At the back of a folding wagon, the cloth tub's rim and a storage pouch need a frame to hang on, and people will grab that frame to lift the rear. Design the main member.

It fixes to two upright posts, each 15 mm wide and 25 deep, 490 apart on centres. Heights count from the lower fixing points; the upper ones are 142 above. A 2 mm plate lies between the posts and your part. The top must come level with the frame at the other end, 288 up. Two tub straps, 20 wide, go round the top at 181 either side of the middle. A cross tube, 15 high, joins the sides at 193 up. The pouch lies flat against the rear face, so nothing may stand out there. Two of its loops, 20 wide, go round the sides 24.5 below the lower fixing points.

Allow a 200 N lift at the middle of the top. Used outdoors. 2,000 a year.

Posts, straps and lift all suit one bent tube: two legs and a top with no joint at the corners. I match the posts with 25 × 15 mm mild steel box tube, its 25 mm side fore and aft, so that faces meet squarely.

Taken as a simple beam, the top sees 200 × 490 / 4 = 24.5 N m. With a 1 mm wall the section modulus is 345 mm³ and the stress 71 MPa, so a thicker wall would only add weight. The corners are bent to 55 mm on the centreline, the easy way of the tube. The top is straight to 190 mm from the middle, so the straps' centres fall on the flat.

Each leg runs 35 mm below its lower fixing and has two 5.5 mm holes for M5 bolts. In the rear wall they open to 10 mm. The bolt's head passes through and bears inside on the front wall, which leaves the rear face flush for the pouch and doesn't crush the tube. Against rust, the hoop is painted once the cross tube is welded on.

The model, in CadQuery:

```python
"""Rear hoop. The constants' heights count from the ground, where the lower fixing points are at 290.
The solid's z = 0 is at the legs' feet, 35 below those points; its rear face looks to -y."""

import cadquery as cq

POST_X = 245
TUBE_D, TUBE_W, TUBE_R = 25, 15, 3
HOOP_TOP, HOOP_R = 578, 55
REAR_HOOP_FOOT = 255
THIN_WALL = 1
HOOP_BOLT_Z = (290, 432)
HOOP_BOLT_ACCESS = 10
M5_HOLE = 5.5


def hoop_bar(w, h, r, height):
    top = height - TUBE_W / 2
    path = (
        cq.Workplane("XZ")
        .moveTo(-POST_X, 0)
        .lineTo(-POST_X, top - HOOP_R)
        .tangentArcPoint((HOOP_R, HOOP_R))
        .lineTo(POST_X - HOOP_R, top)
        .tangentArcPoint((HOOP_R, -HOOP_R))
        .lineTo(POST_X, 0)
    )
    section = cq.Sketch().rect(w, h).vertices().fillet(r).reset()
    return cq.Workplane("XY", origin=(-POST_X, 0, 0)).placeSketch(section).sweep(path)


def hoop(height, wall):
    outside = hoop_bar(TUBE_W, TUBE_D, TUBE_R, height)
    inside = hoop_bar(TUBE_W - 2 * wall, TUBE_D - 2 * wall, TUBE_R - wall, height)
    return outside.cut(inside)


bolts = [(x, z - REAR_HOOP_FOOT) for x in (-POST_X, POST_X) for z in HOOP_BOLT_Z]
bolt_holes = cq.Workplane("XZ").pushPoints(bolts).circle(M5_HOLE / 2).extrude(TUBE_D, both=True)
access_holes = cq.Workplane("XZ").pushPoints(bolts).circle(HOOP_BOLT_ACCESS / 2).extrude(TUBE_D)

result = hoop(HOOP_TOP - REAR_HOOP_FOOT, THIN_WALL).cut(bolt_holes).cut(access_holes)
```
